A bottle jack of about 14 kg needs a handle for carrying it when it is out of its press. The jack's body is round, 115 mm in diameter, with a 6 mm pivot stud on each of two opposite sides. With the handle upright, a hand has to fit between it and the jack's saddle, whose top is 66 mm above the pivots' axis. In the press the handle folds down towards the body. On one side the pump's linkage swings past 7.5 mm from the body, and the stud's head and wave washer use 2.5 mm of that. The handle sees oil, grit and knocks, and 3,000 are made a year.

The side room decides the form: 5 mm at most between body and washer. A flat strap 3 mm thick fits, bent to a U with 115.4 mm between its legs, so each leg clears the body by 0.2.

The cross-piece's inner face is 89 mm from the pivots, which leaves 23 mm above the saddle for the fingers. The 20 mm width gives the hand a flat face. With 140 N spread over an 80 mm hand, the middle bends under 70 N x 39 mm / 30 mm³ = 91 MPa, well within S235.

The pivot holes are 6.6 mm, loose on the studs. The legs' ends are rounded to 9 mm, so no corner catches as the handle swings. The bends have an 8 mm inside radius, gentle for 3 mm steel and for the hand.

Outline and holes are laser cut in one go, then the strap gets two bends on the brake.

CAD program (FreeCAD, mm):

```python
"""Bail, the jack's carrying handle. The pivots' axis lies on Y; with the handle upright, -X points up."""

import FreeCAD as App
import Part
from FreeCAD import Vector

CLEAR = {6: 6.6, 8: 9, 10: 11, 12: 13.5, 16: 17}  # clearance holes by thread
SHELL_D = 115
BAIL_W = 20
BAIL_T = 3
BAIL_R = 8
BAIL_REACH = 92
BAIL_GAP = SHELL_D + 0.4


def u_strap(gap, leg, thickness, radius, width):
    """A bent U, its web's outer face on x = 0 and its legs toward +x."""
    outer = Part.makeBox(
        leg, gap + 2 * thickness, width, Vector(0, -gap / 2 - thickness, -width / 2)
    )
    corners = [e for e in outer.Edges if e.BoundBox.XMax < 0.01 and e.BoundBox.ZLength > 0.01]
    outer = outer.makeFillet(radius + thickness, corners)

    inner = Part.makeBox(leg, gap, 2 * width, Vector(thickness, -gap / 2, -width))
    corners = [
        e for e in inner.Edges
        if e.BoundBox.XMax < thickness + 0.01 and e.BoundBox.ZLength > 0.01
    ]
    inner = inner.makeFillet(radius, corners)
    return outer.cut(inner)


bail = u_strap(BAIL_GAP, BAIL_REACH + BAIL_W / 2, BAIL_T, BAIL_R, BAIL_W)
bail = bail.translated(Vector(-BAIL_REACH, 0, 0))
leg_ends = [
    e for e in bail.Edges
    if e.BoundBox.XMin > BAIL_W / 2 - 0.01 and e.BoundBox.ZLength < 0.01
]
bail = bail.makeFillet(BAIL_W / 2 - 1, leg_ends)
bail = bail.cut(
    Part.makeCylinder(CLEAR[6] / 2, 2 * BAIL_GAP, Vector(0, -BAIL_GAP, 0), Vector(0, 1, 0))
)

result = bail
Part.show(result)
```
